A perforated sterilization tray needs a soft rest. One copy carries the housing of a surgical instrument and a second carries a coiled lead; that makes 2,000 a year.

Take the pad's centre on the upper face of the tray floor as datum, x along the tray, y across. The floor is 1.5 mm sheet with 6.6 mm square holes at 10.2 mm pitch both ways; the nearest holes are centred at x = ±5.1 mm, and one row lies on y = 0. The housing stands on two runners, each 2 mm wide and parallel to x, centred at y = −13.8 and +34.2 mm. Their undersides must sit 7.5 mm above the floor. About 3 N rests here.

The tray itself stands on whatever comes through its floor, 3 mm below the sheet. Water and steam must get under the instrument. Staff should be able to pull the pad out for cleaning, without tools. Steam is at 134 °C.

Silicone suits this: it takes the steam, does not mark the instrument, and is soft enough to fasten itself. The pad is 25 × 73 mm and 7.5 mm high, so its ends at ±36.5 mm reach past the outer runner.

Four round-bottomed grooves, 1.3 mm deep at 5.1 mm pitch, run along y over the whole top, at x = ±2.55 and ±7.65 mm. They cross under both runners, and let water away and steam in there. Each is 3.1 mm wide at the top, so a runner bears across its full 2 mm on 12.4 of the pad's 25 mm, and a sideways shift changes nothing. Grooves along x would lie parallel to the runners. At the same pitch, the runner at +34.2 mm would lie flat on solid rubber, where steam and water cannot pass. The one at −13.8 mm would bear on only 0.9 of its 2 mm, and a sideways shift of as much would drop it into a groove.

Four pegs at x = ±5.1 and y = ±30.6 mm fall on the hole grid. Each stem is 6.5 mm square in its 6.6 mm hole. Below the sheet a head overhangs by 0.7 mm on two sides and tapers toward its end, so it pushes in by hand and snaps. The heads stand 3 mm below the sheet and serve as the tray's feet.

Moulding gives pad and pegs in one shot. The overhangs need no slides, because the rubber strips off the mould.

CAD program (build123d, mm):

```python
"""Ribbed pad."""

from build123d import *

SHEET = 1.5
GRID, HOLE = 10.2, 6.6
FEET = 3  # the heads of the pegs carry the tray
FLOOR = FEET + SHEET
PEG_ROWS = (-3 * GRID, -GRID, GRID, 3 * GRID)
PAD_H = 7.5


def outline(corners, plane=Plane.XY):
    """A face through (u, v) corners; a third number rounds that corner."""
    with BuildSketch() as sketch:
        Polygon(*[c[:2] for c in corners], align=None)
        for corner in corners:
            if len(corner) > 2 and corner[2] > 0:
                fillet(sketch.vertices().sort_by_distance((*corner[:2], 0))[0], corner[2])
    face = sketch.face()
    return plane * (face if face.normal_at().Z > 0 else -face)


def mirrored(half):
    """Corners on the +u side, and their mirror images."""
    return half + [(-c[0], *c[1:]) for c in reversed(half)]


def pegs(places):
    """Square pegs that snap through the holes; their heads are the tray's feet."""
    stem, head = HOLE / 2 - 0.05, HOLE / 2 + 0.7
    side = mirrored([(stem, 0), (stem, -SHEET), (head, -SHEET), (head, -SHEET - 0.8), (stem - 0.8, -FLOOR)])
    return [Solid.extrude(outline(side, Plane.YZ).moved(Pos(x - stem, y)), (2 * stem, 0, 0)) for x, y in places]


def ribbed(width, length):
    """A flat pad along y, with round-bottomed grooves along it, which cross under the housing's runners."""
    with BuildPart(mode=Mode.PRIVATE) as pad:
        with BuildSketch():
            RectangleRounded(width, length, 1.5)
        extrude(amount=PAD_H)
        with BuildSketch(Plane.XZ):
            with Locations((0, PAD_H + 0.3)), GridLocations(GRID / 2, 1, int(width // (GRID / 2)), 1):
                Circle(1.6)
        extrude(amount=length, both=True, mode=Mode.SUBTRACT)
    return pad.part


with BuildPart() as pad:
    add(ribbed(25, 73))
    add(pegs([(x, y) for x in (-GRID / 2, GRID / 2) for y in (PEG_ROWS[0], PEG_ROWS[-1])]))

result = pad.part
```
